- Skin for the front left corner of a clean cabinet, between a load port and a service door.
- Datum: the frame's corner and the floor. It covers heights from 100 to 1497 mm; another cover starts 0.5 mm higher.
- Outer surface: 53 mm in front of both frame faces, vertical corner rounded to 30 mm.
- Door side: the opening begins 197 mm from the corner. M5 threads in the frame lie at 210 mm, 116, 130, 1476 and 1490 mm up; the door's hinges share them. The door's seal needs a flat seat 1.5 mm off the frame.
- Port side: the opening begins at 207 mm. An upright 15 mm thick stands on the frame, and the port's plate seats 16.5 mm off it. Threads at 223 mm: M8 at 150, 760 and 1350 mm, M5 at 112 and 1420 mm.
- Port and door load the frame directly; the skin takes only hands and wiping.
- A sole of 1.5 mm sheet closes the lower end; it is welded in and ground flush.
- The skin is earthed through its screws, on seats left bare.
- 60 a year.

The two seats fix the sheet: 1.5 mm must lie between the port's plate and its upright, and the same under the door's seal. So the whole corner is one piece of 1.5 mm DC01, laser cut, folded, and pressed to 30 mm at the corner with a radius punch. It is powder coated once the sole is welded in, with the lips masked round their holes so that bare metal earths the skin.

Each side ends in a return toward the frame and a lip 26 mm wide. The door's lip lies on the frame itself. The port's lip is set 15 mm further out, to lie on the upright. The returns also stiffen the long free edges of a piece 1397 mm high.

Three 9 mm holes let the port's M8 bolts through, and 5.5 mm holes take the M5 screws. The skin is therefore clamped mostly by screws that carry port and hinges anyway.

The part in build123d (millimetres):

```python
"""Left corner."""

from build123d import *

FRAME_X = 445
FRAME_FRONT = -435
FRAME_Z = 100
FRAME_TOP = 2000
UPRIGHT_X = 222
UPRIGHT_T = 15
SHEET, SKIN, SKIN_R, LIP = 1.5, 53, 30, 26
SKIN_TOP = FRAME_TOP + SHEET
PORT_BAY = 238
FRONT_LEG, SIDE_LEG = FRAME_X - PORT_BAY, -FRAME_FRONT - PORT_BAY
DOOR_Z = 146
DOOR_TOP = 1460
DOOR_GAP = 3
PIVOT_X = 13
LEAF_SCREWS = (16, 30)
HINGE_Z = [DOOR_Z - s for s in LEAF_SCREWS] + [DOOR_TOP + s for s in LEAF_SCREWS]
CORNER_Z, CORNER_TOP_Z = (FRAME_Z, 1497), (1497.5, SKIN_TOP)  # they part at the sills
LIP_Z, PORT_LIP_Z, HEADER_Z = [1505, 1960], 112, [1420, 1700, 1970]
PANEL_HOLE = 22.3
STOP_X = 311
STOP_Z = 1440
DATUM = 900
PORT_BOLT_Z = (-750, -140, 450)
CLEARANCE = {2: 2.4, 3: 3.4, 4: 4.5, 5: 5.5, 6: 6.6, 8: 9}
CUT = Mode.SUBTRACT
UP = (0, 0, 1)
RIGHT = (1, 0, 0)
BACK = (0, 1, 0)
CENTRE = [(0, 0)]
HANGING = (Align.CENTER, Align.CENTER, Align.MAX)


def shifted(points, *origins):
    return [(u + du, v + dv) for du, dv in origins for u, v in points]


def back(y, points=CENTRE):
    return [Pos(x, y, z) * Rot(90, 180, 0) for x, z in points]


def right(x, points=CENTRE):
    return [Pos(x, y, z) * Rot(90, 90, 0) for y, z in points]


def prism(points, span, axis="Z", mode=Mode.ADD, taper=0):
    """Extrudes an outline of (u, v) or (u, v, corner radius): x, y along Z; y, z along X; x, z along Y."""
    plane, way = {"Z": (Plane.XY.offset(span[0]), UP), "X": (Plane.YZ.offset(span[0]), RIGHT), "Y": (Plane.XZ.offset(-span[0]), BACK)}[axis]
    with BuildSketch(plane) as section:
        Polygon(*[p[:2] for p in points], align=None)
        for u, v, radius in (p for p in points if len(p) == 3):
            fillet(section.vertices().sort_by_distance((u, v, 0))[0], radius)
    extrude(section.sketch, span[1] - span[0], dir=way, taper=taper, mode=mode)


def pad(x, y, z, r=0, at=CENTRE, mode=Mode.ADD):
    """Extrudes a rectangle between the given limits, once at each point."""
    with BuildSketch(Plane.XY.offset(z[0])) as section:
        with Locations(*shifted(at, (sum(x) / 2, sum(y) / 2))):
            RectangleRounded(x[1] - x[0], y[1] - y[0], r) if r else Rectangle(x[1] - x[0], y[1] - y[0])
    extrude(section.sketch, z[1] - z[0], mode=mode)


def pocket(x, y, z, r=0, at=CENTRE):
    pad(x, y, z, r, at, CUT)


def beside(path, distance):
    """The open path that runs at a distance to the left of this one."""
    points = [Vector(p[:2]) for p in path]
    normals = [Vector(UP).cross(b - a).normalized() for a, b in zip(points, points[1:])]
    mitres = [(m + n) / (1 + m.dot(n)) for m, n in zip(normals[:1] + normals, normals + normals[-1:])]
    return [tuple(p + m * distance)[:2] for p, m in zip(points, mitres)]


def fold(path, t, span, axis="Z"):
    """Bent sheet that lies to the left of the path. The inside radius is t, or a corner's third number."""
    near, far = [p[:2] for p in path], beside(path, t)
    for k in range(1, len(path) - 1):
        a, b, c = (Vector(p[:2]) for p in path[k - 1 : k + 2])
        inside = path[k][2] if len(path[k]) == 3 else t
        turns_left = (b - a).cross(c - b).Z > 0
        near[k] += (inside + t if turns_left else inside,)
        far[k] += (inside if turns_left else inside + t,)
    prism(near + far[::-1], span, axis)


def drill(seats, d, depth):
    with Locations(*seats):
        Cylinder(d / 2, depth, align=HANGING, mode=CUT)


def clear(seats, size, depth):
    drill(seats, CLEARANCE[size], depth)


leg_x = FRONT_LEG
leg_y = SIDE_LEG
span = CORNER_Z
port_x = True
port_y = False

x, y = SHEET + UPRIGHT_T * port_y, SHEET + UPRIGHT_T * port_x
path = [(x, -leg_y - LIP), (x, -leg_y), (SKIN, -leg_y), (SKIN, SKIN, SKIN_R - SHEET), (-leg_x, SKIN), (-leg_x, y), (-leg_x - LIP, y)]
with BuildPart() as corner:
    fold(path, SHEET, span)
    for face, lip, leg, port in ((back, y, leg_x, port_x), (right, x, leg_y, port_y)):
        along = -leg - (PORT_BAY - UPRIGHT_X if port else PIVOT_X)
        clear(face(lip, [(along, z) for z in ([PORT_LIP_Z, *HEADER_Z] if port else HINGE_Z + LIP_Z) if span[0] < z < span[1]]), 5, SHEET)
        if port and span == CORNER_Z:
            clear(face(lip, [(along, DATUM + z) for z in PORT_BOLT_Z]), 8, SHEET)
    if span == CORNER_TOP_Z:  # only on the cover above: room for sheets that hook over the frame's top
        pocket((-leg_x - LIP, -leg_x - DOOR_GAP), (0, SHEET), (FRAME_TOP, SKIN_TOP))
        pocket((0, SHEET), (-leg_y - LIP, -leg_y - DOOR_GAP), (FRAME_TOP, SKIN_TOP))
    elif port_y:
        drill(right(SKIN, [(STOP_X - FRAME_X, STOP_Z)]), PANEL_HOLE, SHEET)

result = corner.part
```
